- This cover closes one end of a twin-cylinder air drive, distributes its air and holds both end stops.
- Datum: inner face; y from the body's middle, z from its underside. The body is 64 x 35 mm.
- Cylinders: 22 mm, at y = ±18, z = 15. Body channels: 4 mm, at y = ±23.5, z = 30.5. Each of two M5 air valves, 12.8 mm wide, feeds the cylinder and channel on its own side.
- Stops: M5 screws on the cylinder axes, fitted from inside, with sealed heads 7.9 mm across and 5.3 mm long, standing 1.1 mm proud of the inner face and adjustable by 0.47 mm either way.
- Body threads: M2.5 at (±29.5, 5) and (0, 4.5), M4 at (0, 23). Dowels: 2.5 mm, standing out 2 mm, at (3, 32) and (0, 10).
- Rubber gaskets 1.2 mm thick, with a 1.7 mm band round the openings.
- Load: 8 bar, plus 608 N on one stop.
- 500 a year; up to 12 mm thick.

The stops set the thickness. A head seat reaching 5 mm deep and 5 mm of M5 thread make 10 mm. The thread carries 608 N on about π × 5 × 5 / 2 = 39 mm², or 15 MPa, which 6061-T6 takes easily. The cover is milled from flat bar and hard anodised.

The seat leaves 0.8 mm behind each head, enough for the 0.47 mm adjustment.

Air turns corners in a plane 3 mm behind the inner face. Upright 2.5 mm drillings drop to the cylinders, two of them through the valve ports, and one from each side edge reaches the body channel. M3 grub screws close their mouths. The valve ports sit at y = ±10.75, z = 29. A spare M5 port on each side opens into the same line.

Gasket pockets are 0.9 mm deep, so 1.2 mm rubber is squeezed by a quarter while the metal faces meet. The M2.5 heads sit in 3 mm notches open to the edge, which a cutter reaches easily.

The model, in build123d:

```python
"""Port cover. Its inner face lies at x = 0."""

import math
from collections import namedtuple
from build123d import *

Thread = namedtuple("Thread", "d pitch length drilled")  # length of the thread, depth of its tap drill
SIDES = (-1, 1)  # near, far
DRILL_POINT = 140
EDGE = 0.3  # broken edges and lead-ins
WIDTH = 64
HEIGHT = 35
BEVEL, FOOT_BEVEL = 3, 4
BORE, BORE_Y, BORE_Z = 22, 18, 15  # cylinders
BORE_LEAD = 0.5  # 30 degree lead-in for the seals
STOP_THREAD = Thread(5, 0.8, 10, 10)
STOP_SEAT, STOP_SEAT_DEPTH = 8, 5
PORT_COVER_T = 10
SEAM = 0.2
GASKET_SEAT = 0.9
GASKET_BAND, GASKET_BLEND = 1.7, 2
DOWEL_D = 2.5
DOWEL_PLAY = 0.04
DOWELS, DOWEL_SOCKET = [(3, 32), (0, 10)], 2.4
REAM_STOCK, REAM_ROOM = 0.2, 0.6
SCREW_Y, SCREW_Z, SCREW_HOLE = 29.5, 5, 2.9
NOTCH_R = 2.75
NOTCH_WIDTH = 8
PORT_NOTCH_DEPTH = 3
PORT_SCREWS = [(-SCREW_Y, SCREW_Z), (SCREW_Y, SCREW_Z), (0, 4.5)]
TIE_AT = (0, 23)
TIE_HOLE, TIE_HEAD, TIE_HEAD_DEPTH = 4.5, 7.5, 4.5
PORT_Y, PORT_Z, PORT_THREAD = 10.75, 29, Thread(5, 0.8, 5, 7)  # M5 pneumatic ports
CHANNEL_Y, CHANNEL_Z, SPARE_Z = 23.5, 30.5, 28.5
CHANNEL_D = 4  # long channels in the housing
DRILLING_X = -3
RISERS = (-19.5, -PORT_Y, PORT_Y)
INLET_Z, INLET_D, INLET_DEPTH = 21.5, 2.8, 4
SPOT_WIDTH, SPOT_DEPTH = 4.5, 1.3
RISER_THREAD = Thread(3, 0.5, 3.8, HEIGHT - INLET_Z)
GALLERY_THREAD = Thread(3, 0.5, 3.8, 19.5)  # ends in the port's riser
GRUB_MOUTH = 3.6
DUCT_WIDTH = 6  # width of a gasket's ducts; this cover's gaskets have none
BORES = [(s * BORE_Y, BORE_Z) for s in SIDES]
CHANNELS = [(s * CHANNEL_Y, CHANNEL_Z) for s in SIDES]
PORTS = [(s * PORT_Y, PORT_Z) for s in SIDES]
SPARE_PORTS = [(s * CHANNEL_Y, SPARE_Z) for s in SIDES]
INLETS = [(y, INLET_Z) for y in RISERS]
Openings = namedtuple("Openings", "rounds ducts")  # what a gasket surrounds
PORT_OPENINGS = [Openings([(BORE + 2 * BORE_LEAD, bore), (CHANNEL_D, channel)], []) for bore, channel in zip(BORES, CHANNELS)]
UP = (0, 0, 1)
LEFT = (-1, 0, 0)
RIGHT = (1, 0, 0)
BELOW = (Align.CENTER, Align.CENTER, Align.MAX)


def facing(way, point):
    """A place whose z axis points along way."""
    return Plane(point, z_dir=way).location


def on_end(way, x, places):
    return [facing(way, (x, y, z)) for y, z in places]


def point_length(d):
    return d / 2 / math.tan(math.radians(DRILL_POINT / 2))


def sink(d, depth, lead=0):
    """A flat-bottomed hole at each current location, with a 45 degree lead-in."""
    Cylinder(d / 2, depth, align=BELOW, mode=Mode.SUBTRACT)
    if lead:
        Cone(d / 2, d / 2 + lead, lead, align=BELOW, mode=Mode.SUBTRACT)


def drill(d, depth):
    sink(d, depth)
    with Locations((0, 0, -depth)):
        Cone(0, d / 2, point_length(d), align=BELOW, mode=Mode.SUBTRACT)


def core(thread):
    """The stock tap drill for a thread."""
    return round((thread.d - thread.pitch) * 20) / 20


def tap(thread):
    drill(core(thread), thread.drilled)
    sink(thread.d, thread.length)


def ream(d, depth):
    drill(round(d - REAM_STOCK, 1), depth + REAM_ROOM)
    sink(d, depth, EDGE)


def body_corners():
    """The outline that housing and covers share, anticlockwise in (y, z)."""
    far = [(WIDTH / 2 - FOOT_BEVEL, 0), (WIDTH / 2, FOOT_BEVEL), (WIDTH / 2, HEIGHT - BEVEL), (WIDTH / 2 - BEVEL, HEIGHT)]
    return far + [(-y, z) for y, z in reversed(far)]


def body_section(x):
    with BuildSketch(Plane.YZ.offset(x)) as section:
        Polygon(*body_corners(), align=None)
    return section.sketch


def notch_box(y, z):
    """The notch round a cover screw's head, open to the nearest edges: y0, y1, z0, z1."""
    out = 10
    z0, z1 = (z - out, z + NOTCH_R) if z < HEIGHT / 2 else (z - NOTCH_R, z + out)
    if abs(y) < SCREW_Y:
        return y - NOTCH_WIDTH / 2, y + NOTCH_WIDTH / 2, z0, z1
    return (y - NOTCH_R, y + out, z0, z1) if y > 0 else (y - out, y + NOTCH_R, z0, z1)


def notches(x, screws):
    with BuildSketch(Plane.YZ.offset(x)) as section:
        for y0, y1, z0, z1 in (notch_box(*screw) for screw in screws):
            with Locations(((y0 + y1) / 2, (z0 + z1) / 2)):
                RectangleRounded(y1 - y0, z1 - z0, NOTCH_R)
    return section.sketch


def air_openings(openings, margin=0):
    with BuildSketch(Plane.YZ) as section:
        for d, place in openings.rounds:
            with Locations(place):
                Circle(d / 2 + margin)
        for start, end in openings.ducts:
            SlotCenterPoint((Vector(start) + Vector(end)) / 2, end, DUCT_WIDTH + 2 * margin)
    return section.sketch


def gasket_outline(openings):
    """An even band round the openings, blended where they meet: the gasket and its pocket, at x = 0."""
    return Face(air_openings(openings, GASKET_BAND + GASKET_BLEND).face().outer_wire().offset_2d(-GASKET_BLEND))


outer = -PORT_COVER_T
with BuildPart() as cover:
    extrude(body_section(outer), PORT_COVER_T)
    chamfer(cover.faces().sort_by(Axis.X)[0].edges(), EDGE)
    chamfer(cover.faces().sort_by(Axis.X)[-1].edges(), SEAM)
    extrude(notches(outer, PORT_SCREWS), PORT_NOTCH_DEPTH, mode=Mode.SUBTRACT)
    with Locations(*on_end(LEFT, outer, PORT_SCREWS)):
        sink(SCREW_HOLE, PORT_COVER_T)
    with Locations(*on_end(LEFT, outer, [TIE_AT])):
        sink(TIE_HOLE, PORT_COVER_T)
        sink(TIE_HEAD, TIE_HEAD_DEPTH)
    with Locations(*on_end(LEFT, outer, PORTS + SPARE_PORTS)):
        tap(PORT_THREAD)
    for openings in PORT_OPENINGS:
        extrude(gasket_outline(openings), GASKET_SEAT, dir=LEFT, mode=Mode.SUBTRACT)
    with Locations(*on_end(RIGHT, -GASKET_SEAT, BORES)):
        sink(STOP_THREAD.d, PORT_COVER_T)
        sink(STOP_SEAT, STOP_SEAT_DEPTH - GASKET_SEAT, EDGE)
    with Locations(*on_end(RIGHT, 0, DOWELS)):
        ream(DOWEL_D + DOWEL_PLAY, DOWEL_SOCKET)
    # Risers from the ports down to the cylinders, and galleries out to the long channels
    with Locations(*[(DRILLING_X, y, HEIGHT) for y in RISERS]):
        tap(RISER_THREAD)
        Cone(0, GRUB_MOUTH / 2, GRUB_MOUTH / 2, align=BELOW, mode=Mode.SUBTRACT)
    for side in SIDES:
        spot = Plane((DRILLING_X, side * (WIDTH / 2 - SPOT_DEPTH), CHANNEL_Z), x_dir=UP, z_dir=(0, side, 0))
        with BuildSketch(spot):
            SlotCenterPoint((BEVEL, 0), (0, 0), SPOT_WIDTH)
        extrude(amount=SPOT_DEPTH, mode=Mode.SUBTRACT)
        with Locations(spot):
            tap(GALLERY_THREAD)
    with Locations(*on_end(RIGHT, 0, INLETS + CHANNELS)):
        drill(INLET_D, INLET_DEPTH)

result = cover.part
```
